A connector box stands on the side of a round steel pedestal. This part closes it, once at the top and once at the bottom. Measure x outward from the pedestal's axis.

- The pedestal is 420 mm in diameter.
- The box's wall is a bent channel of 4 mm mild steel, 160 mm wide outside. Its front face is at x 297, its outer corners have a radius of 8 mm, and its two sides end at x 195.8 against the pedestal.
- The part lies on the channel's end and finishes flush with its outside.
- Welding spatter and dust must stay out; there are live contacts inside.
- It carries no load beyond knocks.
- Quantity: 50 a year.

With no load to carry, this is a flat plate whose outline does all the work. Mild steel of 4 mm matches the channel, so both sides of a weld heat alike, and the joint needs no screws or gasket. Laser cutting gives the whole outline in one pass, without tooling.

The front corners repeat the channel's 8 mm radius, so the edges come out flush. The rear edge is an arc of 210 mm radius that lies on the pedestal. A straight edge at x 195.8 would run 14 mm into the pedestal in the middle. The arc ends where the channel's sides meet the pedestal, which leaves a short flat of 4 mm at each side. There are no holes, so either face can go outward and one part serves both ends.

The model, in OpenSCAD:

```openscad
// Box end.

$fn = 96;

eps = 0.01;

shell_d = 420;

box_w = 160;
box_front = 297;
box_t = 4;
box_bend = 4;

box_back = sqrt(pow(shell_d / 2, 2) - pow(box_w / 2 - box_t, 2));  // where the box's sides meet the shell

module box_plan() {
    r = box_bend + box_t;
    hull() {
        translate([box_back, -box_w / 2])
            square([box_front - r - box_back, box_w]);
        for (side = [-1, 1])
            translate([box_front - r, side * (box_w / 2 - r)])
                circle(r);
    }
}

difference() {
    linear_extrude(box_t)
        box_plan();
    translate([0, 0, -eps])
        cylinder(d = shell_d, h = box_t + 2 * eps, $fn = 720);
}
```
